Four round cables, each 4.2 mm thick, run down the sloping rear of a drone's plastic tank from sockets above to the pumps, flow meter and radar below. This part holds them side by side against the tank, so that they don't chafe in flight and each plug stays in front of its own socket when the units are serviced. It has one M4 threaded insert to hold on to, 5 mm across, flush with the flat slope and midway between the second and third cable. The cables must grip without being crushed and be freed with a hand tool. Pesticide runs over it, and 5,000 are made a year.

One fixing point and four cables suggest a comb: a bar laid across the cables and pulled down by a central screw.

The bar is 47 mm long, 4 mm wide and 7 mm high. Four arches open toward the tank, at 10 and 18 mm each side of the screw. Each is 3.9 mm high for a 4.2 mm cable, so tightening the screw squeezes every cable by 0.3 mm and no more, because the bar then sits on the tank. The arches widen toward the tank, which lets the cables enter easily and the mould release.

A 10 mm boss surrounds the 4.5 mm screw hole and covers the insert. The boss is 5 mm high and the screw's head sits on it, in a recess through the bar, so a 10 mm screw leaves 5 mm of thread in the insert.

PA6-GF30 keeps the thin bar stiff at its ends, far from the screw. It is moulded in one shot, with plugs in the cavity for the arches.

The model, in CadQuery:

```python
"""Cable clip. A comb that holds four leads on the tank."""

import cadquery as cq

M4_CLEAR = 4.5

CLIP_WAYS, CLIP_H, LEAD_D, CLIP_GRIP = (-18, -10, 10, 18), 7, 4.2, 3.9

bar = cq.Sketch().rect(47, 4).vertices().fillet(1)
boss = cq.Workplane("XY").circle(10 / 2).extrude(CLIP_H - 2, taper=1)
head = cq.Workplane("XY", origin=(0, 0, CLIP_H - 2)).circle(8.4 / 2).extrude(2, taper=-1)
bore = cq.Workplane("XY").circle(M4_CLEAR / 2).extrude(CLIP_H)

clip = (
    cq.Workplane("XY")
    .placeSketch(bar)
    .extrude(CLIP_H, taper=1)
    .union(boss)
    .cut(head)
    .cut(bore)
)

for x in CLIP_WAYS:
    way = (
        cq.Workplane("XZ")
        .polyline([
            (x - LEAD_D / 2 - 0.3, -3),
            (x + LEAD_D / 2 + 0.3, -3),
            (x + LEAD_D / 2, CLIP_GRIP),
            (x - LEAD_D / 2, CLIP_GRIP),
        ])
        .close()
        .extrude(3, both=True)
        .edges("|Y")
        .fillet(1.9)
    )
    clip = clip.cut(way)

result = clip
```
